Between motor coupling and ball nut, a screw's near bearing (8 x 22 x 7 mm) needs a support that stands on a 40 mm wide profile and takes 560 N toward the motor, on an axis 30 mm above the profile's top. Measured from the line of two 3 mm pins, which stand 4 mm out of that top 16.5 mm either side of centre, the bearing's nut-side face lies 5.5 mm toward the nut, the nut's flange comes within 10 mm on that side (its screw heads, 4 mm high, within 6 mm), and the 20 mm coupling ends 8 mm away on the motor's side. Slots 10 mm either side of centre run lengthwise, with 2 mm lips, 6.6 mm of depth and sliding M4 nuts that clamp with 2.5 kN; yearly need is 1,200.

The load pulls the top toward the motor, so the block is an angle: a wall 8 mm thick over the pins, and a foot reaching 12 mm toward the motor, under the coupling.

**Tipping.** About the foot's edge, 560 N x 30 mm over the screws' 7 mm lever asks 1.2 kN of each, half the clamping force. The screws lie within the middle third of the sole, so clamping presses the whole sole; at the peak load its nut-side edge eases.

**Thrust.** The pins take it alone if need be: 560 / (2 x 7.07) = 40 MPa in shear. Above the foot the wall bends with 560 x 22 / (40 x 8² / 6) = 29 MPa.

The seat is 5.5 mm deep against a shoulder on the motor's side. Counterbores leave 4 mm under the screw heads, so M4 x 10 screws pass the nuts and stop short of the slot's floor.

It is milled from 6061-T6, with sole and seat in one set-up, because that sets the axis height.

The part in CadQuery (millimetres):

```python
"""Bearing block, in the frame of its screw's module: x across, y from the motor's flange toward the nut, z up from the profile's underside.

The pins' line lies at y = 47, the profile's top at z = 20.
"""

import cadquery as cq

AXIS_Z = 50  # height of the screw
PLATE_T = 8
LEAD_IN = 0.5
M4_CLEAR = 4.5
M4_SINK = 8
FLUSH_SINK = 4
DOWEL_SLIP = 3.02
DOWEL_DEPTH, DOWEL_PILOT, PILOT_DEPTH, DOWEL_LEAD = 4.5, 2.8, 5, 0.3
PROFILE_W = 40
PROFILE_H = 20
SLOT_X = 10
DOWEL_EDGE = 3.5
END_DOWELS = [(s * (PROFILE_W / 2 - DOWEL_EDGE), PROFILE_H - DOWEL_EDGE) for s in (-1, 1)]
BEARING_D = 22
BEARING_W = 7
BEARING_OUT = 1.5
SEAT_DEPTH, SEAT_SHOULDER_D = BEARING_W - BEARING_OUT, 19
END_PLATE_H = 64
BLOCK_Y, BLOCK_FOOT, BLOCK_R = 43, 12, 3  # the wall's motor-side face; the foot reaches toward the motor
BLOCK_SCREW_Y = BLOCK_Y - 5  # within the middle third of the sole
BLOCK_DOWELS = [(x, BLOCK_Y + PLATE_T / 2) for x, _ in END_DOWELS]  # they take the screw's thrust
LYING = (True, False, False)


def dowel_hole(d):
    return (
        cq.Workplane("XZ")
        .polyline([
            (0, 0),
            (d / 2 + DOWEL_LEAD, 0),
            (d / 2, DOWEL_LEAD),
            (d / 2, DOWEL_DEPTH),
            (DOWEL_PILOT / 2, DOWEL_DEPTH),
            (DOWEL_PILOT / 2, PILOT_DEPTH),
            (0, PILOT_DEPTH),
        ])
        .close()
        .revolve(360, (0, 0), (0, 1))
    )


def bearing_seat():
    """H7 seat of a 608, whose outer ring slides in against the shoulder."""
    return (
        cq.Workplane("XY")
        .polyline([
            (0, 0),
            (BEARING_D / 2 + LEAD_IN, 0),
            (BEARING_D / 2, -LEAD_IN),
            (BEARING_D / 2, -SEAT_DEPTH),
            (SEAT_SHOULDER_D / 2, -SEAT_DEPTH),
            (SEAT_SHOULDER_D / 2, -PLATE_T),
            (0, -PLATE_T),
        ])
        .close()
        .revolve(360, (0, 0), (0, 1))
    )


seat, dowel = bearing_seat(), dowel_hole(DOWEL_SLIP)
wall = (
    cq.Workplane("XY", origin=(0, BLOCK_Y, PROFILE_H))
    .box(PROFILE_W, PLATE_T, END_PLATE_H - PROFILE_H, centered=LYING)
    .edges("|Y and >Z")
    .fillet(BLOCK_R)
)
foot = cq.Workplane("XY", origin=(0, BLOCK_Y - BLOCK_FOOT, PROFILE_H)).box(
    PROFILE_W, BLOCK_FOOT, PLATE_T, centered=LYING
)
block = (
    wall.union(foot)
    .cut(seat.translate((0, BLOCK_Y + PLATE_T, AXIS_Z)))
    .copyWorkplane(cq.Workplane("XY", origin=(0, BLOCK_SCREW_Y, PROFILE_H + PLATE_T)))
    .pushPoints([(-SLOT_X, 0), (SLOT_X, 0)])
    .cboreHole(M4_CLEAR, M4_SINK, FLUSH_SINK)
)
for x, y in BLOCK_DOWELS:
    block = block.cut(dowel.translate((x, y, PROFILE_H)))

result = block
```
